The upper end of a robot's lower arm link has to be structure and motor housing at once.

Take the top end as datum. It stands on the floor of the elbow gearbox's socket, 40.1 mm bore and 56 deep. Inside, the gearmotor's mount ring (35.4 mm, 12 long) starts at the datum, with an M5 cross thread 6 mm down, parallel to the elbow's axis. The motor follows: 32 mm across, 120 long.

The lower end stands in a collar, also 40.1 mm bore, 32 deep, with its floor 160 mm below the datum. A 4 mm cross pin, parallel to the elbow's axis, passes 5 mm above that floor. The motor's leads leave through an 8 mm hole to the rear, 12 mm above the floor.

When the elbow's clutch slips, up to 204 N m bend the link about the elbow's axis; the turret, pushing sideways at the jaws, adds up to 160 across that axis. We build 40 a year.

A round tube of 40 × 2 mm does both jobs. It slides into the two 40.1 mm sockets, and its 36 mm bore passes the mount ring with 0.3 mm all round. In 6061-T6 it is stock material, sawn to 160 mm and cross-drilled.

Its section modulus is π (40⁴ - 36⁴) / (32 × 40) = 2,160 mm³, so 204 N m give 94 MPa against a yield of about 240. The turret's share raises it to 120 at most, even if all of it bends the tube.

The 5.5 mm holes for the mount's screws and the 4 mm pin hole run parallel to the elbow's axis. They sit on the neutral line of the elbow's bending and cost almost no strength. The lead hole has to face the rear, on the stressed side. It lies 20 mm inside the collar's mouth, where the collar shares the load.

Ring and motor take 132 mm. The remaining 28 leave the leads room to turn toward their hole.

CAD program (FreeCAD, mm):

```python
"""Motor tube."""

import FreeCAD as App
import Part
from FreeCAD import Vector

CLEAR = {2: 2.4, 2.5: 2.9, 3: 3.4, 4: 4.5, 5: 5.5, 6: 6.6, 8: 9}
TUBE_D = 40
TUBE_WALL = 2
MOTOR_TUBE_L = 160
TUBE_PIN = 10
SOCKET_FLOOR = -47
MOUNT_L = 12
SOCKET_SCREW = SOCKET_FLOOR - MOUNT_L / 2
SIDE, FRONT = Vector(1, 0, 0), Vector(0, -1, 0)


def link_tube(length):
    """z = 0 is the top end, in the elbow gearbox's socket; the tube runs down from it."""
    outer = Part.makeCylinder(TUBE_D / 2, length, Vector(0, 0, -length))
    inner = Part.makeCylinder(TUBE_D / 2 - TUBE_WALL, length, Vector(0, 0, -length))
    screw = Part.makeCylinder(CLEAR[5] / 2, 2 * TUBE_D,
                              Vector(0, TUBE_D, SOCKET_SCREW - SOCKET_FLOOR), FRONT)
    return outer.cut(inner).cut(screw)


tube = link_tube(MOTOR_TUBE_L)
tube = tube.cut(Part.makeCylinder(4 / 2, 2 * TUBE_D,
                                  Vector(0, TUBE_D, TUBE_PIN - 5 - MOTOR_TUBE_L), FRONT))
tube = tube.cut(Part.makeCylinder(8 / 2, TUBE_D,
                                  Vector(0, 0, TUBE_PIN + 2 - MOTOR_TUBE_L), SIDE))

result = tube.removeSplitter()
Part.show(result)
```
